- The running surface of one roller in a mecanum wheel. Nine rollers share the wheel.
- The wheel must roll as a circle of 50 mm radius, without bumps.
- Roller axes: 40.5 mm from the axle, at 45° to it, 40° apart.
- It sits on a PA6 core, 43.5 mm long, 9.2 mm across at the ends and 9.7 in the middle. The core has six lengthwise ribs, 1.5 mm high and 32 mm long.
- Metal tabs stand 46 mm apart at the roller's ends, and bush flanges sit against the core's ends and turn with it.
- Load: 54 N on one roller, with drive and braking along the floor.
- Must grip smooth indoor floors quietly and must not creep on the core.
- 14,400 a year.

The wheel's circle dictates a barrel. In the middle the radius is 50 - 40.5 = 9.5 mm, so the diameter is 19. At the ends of a 43.1 mm tread the same circle asks for about 13.9 mm. One arc through these points stays within about 0.01 mm of the true curve.

Each roller then covers 38.3 of its 40°. Across the small gap the wheel drops by less than 0.01 mm.

TPE grips and runs quietly. At 14,400 a year I injection-mould it straight over the core, which saves gluing. It flows round the six ribs, and they stop it from turning on the core. The wall is 4.7 mm between the ribs in the middle, 2.3 mm at the ends and 1.9 mm at its thinnest, over the ribs' ends. The tread stops 0.2 mm short of the core at each end, so it cannot hold the flanges off the core.

The part in CadQuery (millimetres):

```python
"""Roller tread."""

from math import cos, hypot, radians, sin, sqrt, tan
import cadquery as cq

WHEEL_R = 50
ROLLER_ANGLE = 45
ROLLER_D = 19
ROLLER_ORBIT = WHEEL_R - ROLLER_D / 2
TAB_SPAN = 46
MOULDED_FILLET = 0.4
BUSH_FLANGE_T = 0.75
ROLLER_FLOAT = 1  # the roller's end play between the tabs, left for tolerances and for the core's swelling in damp air
CORE_D, CORE_BORE, CORE_DRAFT, BUSH_SEAT_D, BUSH_SEAT_L = 9.2, 5.1, 0.6, 5.44, 5.5
CORE_RIBS, CORE_RIB_W, CORE_RIB_H, CORE_RIB_L = 6, 1.2, 1.5, 32  # they key the tread
CORE_L = TAB_SPAN - 2 * BUSH_FLANGE_T - ROLLER_FLOAT
TREAD_L = CORE_L - 0.4


def tread_radius(along):
    """Radius of the barrel that keeps the wheel's outline a circle."""
    lean, turn = radians(ROLLER_ANGLE), 0
    for _ in range(20):
        turn += (along - ROLLER_ORBIT * cos(lean) ** 2 / sin(lean) * tan(turn) - WHEEL_R * sin(lean) * sin(turn)) / (1.5 * WHEEL_R)
    return sqrt(1 + (cos(lean) * tan(turn)) ** 2) * (WHEEL_R * cos(turn) - ROLLER_ORBIT)


def make_roller_core():
    """The tread is moulded over it; it is thickest in the middle. Each end has a seat for a bush, whose flange the wheel's tab keeps captive."""
    half, slope = CORE_L / 2, tan(radians(CORE_DRAFT))
    seat, waist = half - BUSH_SEAT_L, CORE_D / 2 + half * slope
    core = (
        cq.Workplane("YZ")
        .polyline([(CORE_BORE / 2 - seat * slope, 0), (waist, 0), (CORE_D / 2, half), (BUSH_SEAT_D / 2 + 0.3, half), (BUSH_SEAT_D / 2, half - 0.3),
                   (BUSH_SEAT_D / 2, seat), (CORE_BORE / 2, seat)])
        .close()
        .revolve(360, (0, 0), (0, 1))
    )
    ribs = (
        cq.Workplane("XY")
        .polarArray(CORE_D / 2 - 1, 0, 360, CORE_RIBS)
        .rect(waist + CORE_RIB_H - CORE_D / 2 + 1, CORE_RIB_W, centered=(False, True))
        .extrude(CORE_RIB_L / 2, taper=CORE_DRAFT)
    )
    return (
        core.union(ribs)
        .edges()
        .filter(lambda edge: 1 < edge.Center().z < CORE_RIB_L / 2 + 0.1
                and CORE_D / 2 < hypot(edge.Center().x, edge.Center().y) < waist and edge.Length() < half)
        .fillet(MOULDED_FILLET)
        .mirror("XY", union=True)
    )


half, core = TREAD_L / 2, make_roller_core()
end_r = tread_radius(half)
result = (
    cq.Workplane("XZ")
    .moveTo(end_r, -half)
    .threePointArc((ROLLER_D / 2, 0), (end_r, half))
    .lineTo(CORE_D / 2 - 1, half)
    .lineTo(CORE_D / 2 - 1, -half)
    .close()
    .revolve(360, (0, 0), (0, 1))
    .cut(core)
)
```
